Each year we need two of these to hold a gearmotor under the floor of an indoor rover. Datum: the axle at the motor's mounting face, x to the rover's nearer end, y up, z outward, in mm. The gearbox is 25 across and 21 long, with a slimmer motor behind it, and slides in from outside. A cap on its face closes the holder with M3 screws at (12.5, ±11).

The floor's underside is at y = 18, with M3 threads at x ±10.5, z -17.5, and drilled 3.0 mm holes, 3 deep, at x ±12.5, z -10. The axle must be square to the rover within 0.25 degrees. The wheel sits at z = 23 and may carry 9 N, with 9 N more sideways at its tyre, 45 below the axle; the motor stalls at 0.6 N m. Nothing may hang more than 20 below the axle. A 2.5 mm wide cable tie is available for clamping.

A printed bore is never exact, so the holder is a slit sleeve, 25.2 mm inside, that a cable tie draws onto the gearbox. The tie lies in a 2.8 mm groove between the cap and a flange. I print it in PETG standing on the face that takes the cap, which keeps the bore round. Supports carry the pad's end and the pegs.

The sleeve grips 12 mm of the gearbox. A 30 mm wide pad, 4.5 thick, reaches back beyond it, so the floor screws are driven straight up before the motor goes in. Turning pulls each with 9 x (25.8+63)/14.7/2 = 27 N; stall adds 24 N to one.

Two pegs, 25 mm apart, set the angle: 0.1 mm of play over 25 mm is 0.23 degrees. The screws alone, in clearance holes, would allow more. But a printed peg is no more exact than a bore: with pegs drawn at 2.9 mm and both printed 0.1 mm thin, the play would be 0.2 mm and the angle 0.46 degrees. So I draw them at 3.1 mm, to be filed until they just enter the drilled holes, and no thinner than 2.9 mm, which keeps the angle within 0.23 degrees.

The outline bulges toward the rover's end to make room for the cap's two inserts, and reaches 17.8 mm below the axle.

CAD program (CadQuery, mm):

```python
"""Motor cradle. A slit sleeve round the gearbox, on a pad that is screwed under the base. Its y points up."""

import math
import cadquery as cq

M3_CLEAR = 3.4
INSERT_D, INSERT_L, INSERT_RELIEF = 4.0, 4.0, 3.2  # M3 heat-set insert
LEAD_IN = 0.4
TYRE_D = 90
AXLE_Z = TYRE_D / 2
UNDER = AXLE_Z + 18
GEARBOX_D = 25
NOSE, NOSE_R, HEEL_R, NOSE_L = 5, 18, 15, 6.5
NOSE_HOLE, EGG_INSET = (12.5, 11), 0.2  # the housing stays this far under the base
CRADLE_L, CRADLE_PLAY, CRADLE_SLIT = 12, 0.2, 1.2
TIE_T = 1
TIE_GROOVE = 2.8
PAD_L, PAD_W, PAD_T, PAD_SCREW_Z, PAD_SCREW_X = 23, 30, 4.5, -17.5, 10.5
PEG_D, PEG_L, PEG_SPARE, PEG_X, PEG_Z = 3, 2.5, 0.1, 12.5, -10  # two pegs square the axle; file off the spare until they just enter their drilled holes, no thinner than 2.9


def block(x0, x1, y0, y1, z0, z1):
    """A box between two corners."""
    return cq.Workplane("XY", origin=(x0, y0, z0)).box(x1 - x0, y1 - y0, z1 - z0, centered=False)


def round_bar(d, z0, z1, at=((0, 0),)):
    """Cylinders along z, from z0 to z1."""
    return cq.Workplane("XY", origin=(0, 0, z0)).pushPoints(at).circle(d / 2).extrude(z1 - z0)


def egg(inset=0.0, z=0.0):
    """Outline of the motor housing: a round nose ahead of the axle and a smaller heel about it."""
    big, small, lean = NOSE_R - inset, HEEL_R - inset, math.asin((NOSE_R - HEEL_R) / NOSE)
    nx, ny = -math.sin(lean), math.cos(lean)
    return (
        cq.Workplane("XY", origin=(0, 0, z))
        .moveTo(NOSE + big * nx, -big * ny)
        .threePointArc((NOSE + big, 0), (NOSE + big * nx, big * ny))
        .lineTo(small * nx, small * ny)
        .threePointArc((-small, 0), (small * nx, -small * ny))
        .close()
    )


NOSE_HOLES = [(NOSE_HOLE[0], -NOSE_HOLE[1]), NOSE_HOLE]

top = UNDER - AXLE_Z
pad_start = -TIE_GROOVE
pad_top = cq.Workplane("XZ", origin=(0, top, 0))

cradle = (
    egg(EGG_INSET + TIE_T).extrude(pad_start)
    .union(egg(EGG_INSET, pad_start).extrude(-NOSE_L - pad_start))
    .union(round_bar(2 * (HEEL_R - 2 * EGG_INSET), -CRADLE_L, -NOSE_L))
)

# Pad and neck
pad = (
    pad_top.center(0, (pad_start - PAD_L) / 2)
    .rect(PAD_W, PAD_L + pad_start)
    .extrude(PAD_T)
    .edges("|Y")
    .fillet(3)
)
screws = (
    cq.Workplane("XZ", origin=(0, top, 0))
    .pushPoints([(-PAD_SCREW_X, PAD_SCREW_Z), (PAD_SCREW_X, PAD_SCREW_Z)])
    .circle(M3_CLEAR / 2)
    .extrude(PAD_T)
)
pegs = (
    cq.Workplane("XZ", origin=(0, top, 0))
    .pushPoints([(-PEG_X, PEG_Z), (PEG_X, PEG_Z)])
    .circle((PEG_D + PEG_SPARE) / 2)
    .extrude(-PEG_L)
    .faces(">Y")
    .edges()
    .chamfer(LEAD_IN)
)
cradle = (
    cradle.union(pad)
    .union(block(-PAD_W / 2, PAD_W / 2, 2, top, -CRADLE_L, pad_start))
    .cut(screws)
    .union(pegs)
)

bore = GEARBOX_D + CRADLE_PLAY
lead_in = cq.Solid.makeCone(bore / 2, bore / 2 + LEAD_IN, LEAD_IN, pnt=cq.Vector(0, 0, -LEAD_IN))
result = (
    cradle.cut(round_bar(bore, -PAD_L, 0))
    .cut(cq.Workplane(obj=lead_in))
    .cut(block(-CRADLE_SLIT / 2, CRADLE_SLIT / 2, -NOSE_R, 0, -CRADLE_L, 0))
    .cut(round_bar(INSERT_D, -INSERT_L, 0, NOSE_HOLES))
    .cut(round_bar(INSERT_RELIEF, -INSERT_L - 1.5, 0, NOSE_HOLES))
)
```
